Two a year: the right-hand upright of a welded carriage that guides a vertical ram. It joins a bottom and a top plate whose inner faces are 480 mm apart. It is welded to a back plate behind it, and two covers are screwed on its front, 60 mm forward of that plate.

Take the upright's mid-height and centreline as datum. The covers use M6 screws 15 mm toward the ram, at heights ±180 and ±220. Behind the upright, on its centreline at ±183, sit two bearing studs with 6 mm hexagon sockets, which must be adjusted from the front. A shelf welded to the front face at heights 24 to 36 carries a lift: up to 2,000 N, acting 150 mm forward of the centreline and 67 mm from it toward the ram. There is room for 65 mm of width.

Bending from the lift comes first: 2,000 N × 150 mm = 300 N m. The shelf's load is also off to one side, which adds 2,000 N × 67 mm = 134 N m of sideways bending, so the section should be stiff both ways. A 60 × 60 × 6 mm hollow section in S235 has a modulus of about 19,600 mm³ either way, which gives 15 MPa and 7 MPa, together 22 MPa at most, far below the yield point of 235 MPa. It fills the 60 mm between back plate and covers and stays inside the 65 mm of width.

It is sawn to 480 mm, so the end plates close it. The 6 mm wall is thick enough to tap, and the four M6 threads for the covers go straight into the front wall without inserts. At 15 mm off centre they stay on the flat, clear of the 9 mm corner radius.

Two 8 mm holes at ±183 go through both walls, so a 6 mm key passes right through the tube to the bearing studs.

CAD program (CadQuery, mm):

```python
"""Right upright."""

import cadquery as cq

SIDES = (-1, 1)
TUBE_WALL = 6
TUBE_R = 9
KEY_HOLE = 8
PAD_X = 145
PAD_ZS = (1650, 2016)
END_T = 15
CARRIAGE_Z = 1578
CARRIAGE_TOP = 2088
CARRIAGE_H = CARRIAGE_TOP - CARRIAGE_Z - 2 * END_T
CARRIAGE_MID = (CARRIAGE_Z + CARRIAGE_TOP) / 2
UPRIGHT = 60
UPRIGHT_X = 145
SHOE_SPREAD = 200
COVER_SCREW_X = 130
SHOE_SCREW_Z = 20


def box_tube(length, w, h, wall, r):
    """A hollow section along x, about its middle."""
    inside = cq.Workplane("XY").box(length, w - 2 * wall, h - 2 * wall).edges("|X").fillet(r - wall)
    return cq.Workplane("XY").box(length, w, h).edges("|X").fillet(r).cut(inside)


SHOE_SCREW_ZS = [s * SHOE_SPREAD + t * SHOE_SCREW_Z for s in SIDES for t in SIDES]


def upright(side):
    """x is upward, z toward the front."""
    return (
        box_tube(CARRIAGE_H, UPRIGHT, UPRIGHT, TUBE_WALL, TUBE_R)
        .copyWorkplane(cq.Workplane("XY", origin=(0, 0, UPRIGHT / 2)))
        .pushPoints([(z, side * (UPRIGHT_X - COVER_SCREW_X)) for z in SHOE_SCREW_ZS])
        .circle(6 / 2)
        .cutBlind(-TUBE_WALL)
        .pushPoints([(z - CARRIAGE_MID, side * (UPRIGHT_X - PAD_X)) for z in PAD_ZS])
        .circle(KEY_HOLE / 2)
        .cutBlind(-UPRIGHT)
    )


result = upright(1)
```
